Between the neck and head of a table tennis robot sits a short tube that tilts with the head and on which the head rolls by hand; this is its left half, split on the middle plane, 20,000 a year. All sizes count from the tilt pivot, which lies on the ball path. Balls of 40.6 mm must pass from 20 degrees down to 33 up, against a neck tube mitred 16 degrees above and 10 below; an 8 x 16 x 5 bearing sits 24.5 to 29.5 mm to the left, and a 20-tooth, module 1.5 pinion 54 mm away, 37.5 degrees above straight back, brings 1.4 N m to this half, and 1.8 N m at its peak. The head's carrier runs on a 47 mm journal and a 55 mm flange 53.5 mm ahead, where 5 mm sprung balls must click every 45 degrees. Cover screws of 2.9 mm cross at 31 mm ahead, 29.5 above and below, and a ring magnet, 8 x 3 mm, held by a 2.2 mm tapping screw through its bore, marks home 18 behind and 26.5 up.

Acetal suits all three jobs here: balls slide through, the head turns on the journal without grease, and the gear teeth are moulded in.

The tube has a 42 mm bore and a 2.5 mm wall. Its rear end is mitred like the neck's, 16 degrees above and 10 below. The two cuts open the path for the whole travel and meet as end stops.

A 54 mm centre distance with a 20-tooth pinion gives 52 teeth. Ten of them cover the 53 degrees of travel. The peak load is 1.8 / 0.039 = 46 N on a 6 mm face, about 13 MPa at the root. Beside the teeth a smooth blank fills the sector, and a cup in the sector's web holds the magnet.

The bearing's seat is 0.4 mm too wide, with six round ribs that crush onto the ring and take up moulding scatter.

The flange's notches are 1.7 mm deep with 35 degree flanks, so a firm hand turn lifts the balls out. Two lugs let the cover's screws also hold the halves together.

The model, in CadQuery:

```python
"""Knuckle left."""

import math
import cadquery as cq

TILT_Y, TILT_Z = -60, 242
BORE = 42
DRAFT = math.tan(math.radians(0.7))
SMALL_PILOT = 1.75
CLEAR = 3.2
SEAT = 2.5
WELL_BOSS = 9
MODULE = 1.5
TILT_TEETH = 52
BACKLASH = 0.24
TILT_MESH = 37.5
TILT_SENSOR = (-42, 286.5, 17)  # y, z, x
MITRE_UP, MITRE_DOWN = 16, 10  # neck tube and knuckle are each cut back by these, so that the bore stays full at any tilt; the cut ends are the stops
BLANK_END = 103
CHEEK_X, PIVOT_BEARING = 24.5, (8, 16, 5)
SENSOR_REACH = 18
MAGNET_D = 8
MAGNET_T = 3
MAGNET_POST = 7.2
PRESS = 0.08
SEAT_PLAY, CRUSH_RIB = 0.4, 2  # a bearing's moulded seat stands off by this, and round ribs take up the scatter
JOURNAL_D, FLANGE_D, CLICK_Y, CLICKS = 47, 55, -53.5, 8
NOTCH_DEEP = 1.7
NOTCH_FLANK = 35
COLLAR_SCREWS = [(-31, 29.5), (-31, -29.5)]
SIDE, FRONT = cq.Plane.named("YZ"), cq.Plane.named("XZ")  # heights on them are +x and -y


def cone(d, a, b, at=(0, 0), plane=SIDE, draft=1):
    """A post of diameter d at height a that narrows toward b; it widens if draft is negative."""
    height = abs(b - a)
    foot = plane.toWorldCoords((*at, a))
    way = plane.zDir * math.copysign(1, b - a)
    return cq.Workplane(obj=cq.Solid.makeCone(d / 2, d / 2 - draft * DRAFT * height, height, foot, way))


def rod(d, a, b, at=(0, 0), plane=SIDE):
    return cq.Workplane(plane).workplane(offset=a).moveTo(*at).circle(d / 2).extrude(b - a)


def outline(points, gap):
    """A polygon, drawn in by gap."""
    area = sum(a[0] * b[1] - a[1] * b[0] for a, b in zip(points, [*points[1:], points[0]]))
    turn = math.copysign(1, area)
    corners = []
    for k, point in enumerate(points):
        before = (cq.Vector(*point) - cq.Vector(*points[k - 1])).normalized()
        after = (cq.Vector(*points[(k + 1) % len(points)]) - cq.Vector(*point)).normalized()
        one, two = (cq.Vector(-v.y * turn, v.x * turn) for v in (before, after))
        corner = cq.Vector(*point) + (one + two) * (gap / (1 + one.dot(two)))
        corners.append((corner.x, corner.y))
    return corners


def slab(points, a, b, plane=SIDE, draft=1):
    """The polygon at height a, drafted toward b."""
    ends = [(points, a), (outline(points, draft * DRAFT * abs(b - a)), b)]
    wires = [cq.Wire.makePolygon([plane.toWorldCoords((*p, h)) for p in corners], close=True) for corners, h in ends]
    return cq.Workplane(obj=cq.Solid.makeLoft(wires, True))


def rect(u0, u1, v0, v1):
    return [(u0, v0), (u1, v0), (u1, v1), (u0, v1)]


def polar(r, angle):
    return r * math.cos(math.radians(angle)), r * math.sin(math.radians(angle))


def toothed(teeth, first, last, middle):
    """Involute teeth number first to last, counted from the angle middle; a sector is closed through its centre."""
    pitch, step = MODULE * teeth / 2, 360 / teeth
    base, root, tip = pitch * math.cos(math.radians(20)), pitch - 1.25 * MODULE, pitch + MODULE

    def involute(r):
        t = math.acos(base / r)
        return math.degrees(math.tan(t) - t)

    def spot(r, k, side):
        half = math.degrees((math.pi * MODULE - BACKLASH) / 4 / pitch) + involute(pitch) - involute(r)
        return polar(r, middle + k * step + side * half)

    sketch = cq.Workplane(SIDE).workplane(offset=CHEEK_X).moveTo(*spot(root, first, -1))
    for k in range(first, last + 1):
        if k > first:
            sketch = sketch.lineTo(*spot(root, k, -1))
        sketch = (
            sketch.threePointArc(spot(pitch, k, -1), spot(tip, k, -1))
            .lineTo(*spot(tip, k, 1))
            .threePointArc(spot(pitch, k, 1), spot(root, k, 1))
        )
    return sketch.lineTo(0, 0).close()


def magnet_boss(plane):
    """Behind a sector's face z = 0: the cup of a ring magnet, and the post that its screw cuts into."""
    return rod(MAGNET_D + 2, -SEAT, -MAGNET_T - 1.7, plane=plane).union(cone(5, -MAGNET_T, -MAGNET_T - MAGNET_POST, plane=plane))


def magnet_seat(plane):
    return rod(MAGNET_D + 0.2, 0, -MAGNET_T, plane=plane).union(cone(SMALL_PILOT + 0.05, -MAGNET_T, -MAGNET_T - MAGNET_POST, plane=plane))


TILT_MAGNET = TILT_SENSOR[0] - TILT_Y, TILT_SENSOR[1] - SENSOR_REACH - TILT_Z
TILT_HOME = cq.Plane(origin=(CHEEK_X, *TILT_MAGNET), xDir=(0, 1, 0), normal=(-1, 0, 0))
CHEEK_D = 23.6

r, flange, bearing_end = JOURNAL_D / 2, FLANGE_D / 2, CHEEK_X + PIVOT_BEARING[2]
reach = (NOTCH_DEEP + 1) / math.tan(math.radians(NOTCH_FLANK))
notch = (
    cq.Workplane(FRONT)
    .workplane(offset=-CLICK_Y - 4)
    .polyline([(0, flange - NOTCH_DEEP), (reach, flange + 1), (-reach, flange + 1)])
    .close()
    .extrude(8)
)

# half of the journal tube, with its mitred end
profile = [(0, 0), (r, 0), (r, -38), (26.5, -38.4), (26.5, -40.6), (r, -41), (r, CLICK_Y + 2.7), (flange, CLICK_Y + 2.2), (flange, CLICK_Y - 2.1), (20, CLICK_Y - 3), (0, CLICK_Y - 3)]
tube = cq.Workplane("XY").polyline([(-x, y) for x, y in profile]).close().revolve(360, (0, 0, 0), (0, 1, 0))
mitre = [
    (-0.5 - 40 * math.tan(math.radians(MITRE_UP)), 40),
    (-0.5, 0),
    (-0.5 - 40 * math.tan(math.radians(MITRE_DOWN)), -40),
]
knuckle = tube.intersect(slab([*mitre, (-70, -40), (-70, 40)], 0, 30))
knuckle = knuckle.cut(cone(CHEEK_D + 0.4, CHEEK_X, 0, draft=-1))

# hollow web from the tube to the cheek
knuckle = knuckle.union(slab([(-8.8, -9), (-8.8, 9), (-26, 5), (-26, -5)], 17, CHEEK_X + 3))
knuckle = knuckle.cut(slab([(-13.5, -5.5), (-13.5, 5.5), (-23.5, 3.3), (-23.5, -3.3)], r, CHEEK_X + 4, draft=-1))

# toothed sector with its blank end and the magnet's boss
blank = (
    cq.Workplane(SIDE)
    .workplane(offset=CHEEK_X)
    .polyline([(0, 0), polar(50, TILT_MESH + 30), polar(50, BLANK_END)])
    .close()
    .extrude(6)
    .intersect(rod(MODULE * (TILT_TEETH - 2.5), CHEEK_X, CHEEK_X + 6))
)
sector = (
    toothed(TILT_TEETH, -4, 5, TILT_MESH)
    .extrude(6)
    .union(blank)
    .cut(cone(MODULE * TILT_TEETH - 9, CHEEK_X + 3, CHEEK_X + 7, draft=-1))
)
knuckle = knuckle.union(sector).union(magnet_boss(TILT_HOME))

# cheek and collar screw bosses
knuckle = knuckle.union(cone(CHEEK_D, CHEEK_X, bearing_end + 1.5))
for at in COLLAR_SCREWS:
    foot = slab(rect(at[0] - 4, at[0] + 4, *sorted((at[1], math.copysign(22, at[1])))), 0, 2.5)
    knuckle = knuckle.union(rod(WELL_BOSS, 0, 2.5, at).union(foot))

# bore, bearing seat with its crush ribs, screw holes and click notches
ribs = (
    cq.Workplane(SIDE)
    .workplane(offset=CHEEK_X + 0.8)
    .polarArray((PIVOT_BEARING[1] - PRESS + CRUSH_RIB) / 2, 0, 360, 6)
    .circle(CRUSH_RIB / 2)
    .extrude(bearing_end - CHEEK_X - 0.8)
)
knuckle = (
    knuckle.cut(rod(BORE, -1, 70, plane=FRONT))
    .cut(rod(PIVOT_BEARING[1] + SEAT_PLAY, CHEEK_X, bearing_end).cut(ribs))
    .cut(rod(PIVOT_BEARING[1] - 2.5, CHEEK_X, 40))
    .cut(cq.Workplane(SIDE).pushPoints(COLLAR_SCREWS).circle(CLEAR / 2).extrude(3))
)
for k in range(CLICKS // 2 + 1):
    knuckle = knuckle.cut(notch.rotate((0, 0, 0), (0, 1, 0), k * 360 / CLICKS))
knuckle = knuckle.cut(magnet_seat(TILT_HOME))

result = knuckle
```
